- Closes the end of a hollow aluminium table on a linear axis, and keeps a spring pad from sliding out.
- Datum: the table's end face; heights count from its lower edge, widths from its middle.
- End face: 83 mm wide, 31.5 high across the middle 50 and 30 high beside it. M4 threads at ±9 and 3.3 mm holes, 5 deep, at ±21, all 24 up.
- Pad: its posts, up to 7.6 across, stand 15 inside the face at ±34, in slots 8 wide that are open toward the cap and run from the lower edge to at least 23.5 up. The posts must move up and down but not out.
- A snap-on cover, 52 wide and 1.6 thick, will hide the screws. It grips at top and bottom.
- Nothing may hang below the table's lower edge, where a steel strip passes.
- It comes off whenever the seals are changed.
- Two per axis, 2,000 a year.

The cap carries little load but has many small features, so it is moulded in PA6 as a hollow shell with 2 mm walls.

To hold the pad, two blades 1 mm thick reach 11 mm into the slots. They end 4 mm short of the posts' centres, which closes each slot into a round guide: the posts can rise and fall but can't leave. Undoing two M4 screws frees the pad as well.

Two pegs in the table's holes locate the cap before the screws go in. Each is a blade about 1 mm thick and 3 mm high, so the face above it doesn't sink.

The middle of the front is set back between two cheeks, so the snap-on cover sits between them. Notches 2 mm deep in the back edge, top and bottom, catch its hooks. The front is arched at a 45 mm radius.

CAD program (CadQuery, mm):

```python
"""Slide cap. Y is up from the table's lower edge, Z points away from its end face."""

import math
import cadquery as cq

BOTH = (-1, 1)
CLEARANCE = {4: 4.5, 5: 5.5, 6: 6.6, 8: 9}
SLIDE_L = 354
WALL, DRAFT = 2, 1.5
PAD_Y = 162
POST_X = 34
POST_SLOT_W = 8
CAP_W, CAP_H, CAP_T, CAP_R, CAP_DRAFT, CAP_EDGE_R = 82, 29.5, 9, 45, 3, 0.8
CAP_SEAT_T, CAP_SEAT_BOTTOM, CAP_SEAT_R, BLADE_T = 8.3, 2.4, 2.5, 1
CAP_SCREW_X = 9
CAP_SCREW_H = 24
CAP_SINK_D = 7.8
CAP_PEG_X = 21
PEG_D = 3
PEG_L = 4
STOP_FROM, STOP_TO, STOP_L = 1, 20, SLIDE_L / 2 - PAD_Y - POST_SLOT_W / 2
CLIP_W = 52
CLIP_PLAY = 0.1
CHEEK_W = (CAP_W - CLIP_W) / 2 - 2 * CLIP_PLAY
BARB_W = 8
NOTCH_L = 2


def slope(degrees):
    return math.tan(math.radians(degrees))


def cone(bottom_r, top_r, height):
    return cq.Workplane(obj=cq.Solid.makeCone(bottom_r, top_r, height))


def arch(thickness, radius):
    """A cylinder along X whose crest lies at this thickness."""
    return (
        cq.Workplane("YZ", origin=(-CAP_W, CAP_H / 2, thickness - radius))
        .circle(radius)
        .extrude(2 * CAP_W)
    )


def blade(length, height):
    """A standing blade that widens by 0.6 degrees a side towards its top."""
    growth = 2 * height * slope(0.6)
    return (
        cq.Workplane("XY")
        .rect(BLADE_T, length)
        .workplane(offset=height)
        .rect(BLADE_T + growth, length + growth)
        .loft(ruled=True)
    )


def crown(bottom, top, thickness, radius, corner, half_w):
    """The caps' side view: drafted at top and bottom, arched in front."""
    height = thickness + 1
    inset = height * slope(CAP_DRAFT)
    return (
        cq.Workplane("YZ", origin=(-half_w, 0, 0))
        .polyline([(bottom, 0), (top, 0), (top - inset, height), (bottom + inset, height)])
        .close()
        .extrude(2 * half_w)
        .intersect(arch(thickness, radius))
        .edges("|X and (not <Z)")
        .fillet(corner)
    )


def clip_seat(grown):
    return crown(
        CAP_SEAT_BOTTOM - grown, CAP_H + grown, CAP_SEAT_T + grown, CAP_R + grown, CAP_SEAT_R + grown, CLIP_W
    )


def cheeks(inside):
    """The cap's two ends beside the clip, this far inside their skin."""
    return (
        cq.Workplane("XY")
        .pushPoints([(s * (CAP_W - CHEEK_W) / 2, CAP_H / 2) for s in BOTH])
        .rect(CHEEK_W - 2 * inside, CAP_H - 2 * inside)
        .extrude(CAP_T + 1, taper=CAP_DRAFT)
        .intersect(arch(CAP_T - inside, CAP_R - inside))
        .edges("not <Z")
        .fillet(CAP_EDGE_R)
    )


def cap_skin():
    skin = cheeks(0).union(
        crown(CAP_SEAT_BOTTOM, CAP_H - 0.1, CAP_SEAT_T, CAP_R, CAP_SEAT_R, CLIP_W / 2 + WALL)
    )
    sink = cone(CAP_SINK_D / 2, CAP_SINK_D / 2 + CAP_T * slope(1), CAP_T)
    bore = cq.Workplane("XY").circle(CLEARANCE[4] / 2).extrude(WALL)
    for s in BOTH:
        skin = skin.cut(sink.translate((s * CAP_SCREW_X, CAP_SCREW_H, WALL)))
        skin = skin.cut(bore.translate((s * CAP_SCREW_X, CAP_SCREW_H, 0)))
    return skin


# they shut the pad's posts into their slots
stop = blade(STOP_TO - STOP_FROM, STOP_L + CAP_T)
stop = stop.translate((0, (STOP_FROM + STOP_TO) / 2, -STOP_L))
stop_arch = arch(CAP_T - WALL / 2, CAP_R - WALL / 2)
blades = [stop.translate((s * POST_X, 0, 0)).intersect(stop_arch) for s in BOTH]

rooms = (
    cq.Workplane("XY")
    .center(0, CAP_H / 2)
    .rect(CLIP_W + 4 * WALL, CAP_H + WALL)
    .extrude(CAP_T, taper=CAP_DRAFT)
    .intersect(clip_seat(-WALL))
)
boss = cone(CAP_SINK_D / 2 + 1.5, CAP_SINK_D / 2 + 1.5 + CAP_T * slope(DRAFT), CAP_T)
for s in BOTH:
    rooms = rooms.cut(boss.translate((s * CAP_SCREW_X, CAP_SCREW_H, 0)))
rooms = rooms.union(cheeks(WALL))

# a thin blade, which leaves no sink on the face above it
peg = cone(PEG_D / 2 - 0.05, PEG_D / 2 + 0.07, PEG_L + CAP_SEAT_T - WALL).intersect(
    blade(2 * PEG_D, PEG_L + CAP_T)
)

# notches for the clip's barbs
notches = (
    cq.Workplane("XY")
    .pushPoints([(s * (CLIP_W - BARB_W - 1) / 2, CAP_H / 2) for s in BOTH])
    .rect(BARB_W + 1 + CLIP_PLAY, CAP_H)
    .extrude(NOTCH_L)
)

cap = cap_skin().cut(rooms).cut(notches)
for s in BOTH:
    cap = cap.union(peg.translate((s * CAP_PEG_X, CAP_SCREW_H, -PEG_L)))
for stop in blades:
    cap = cap.union(stop)

result = cap
```
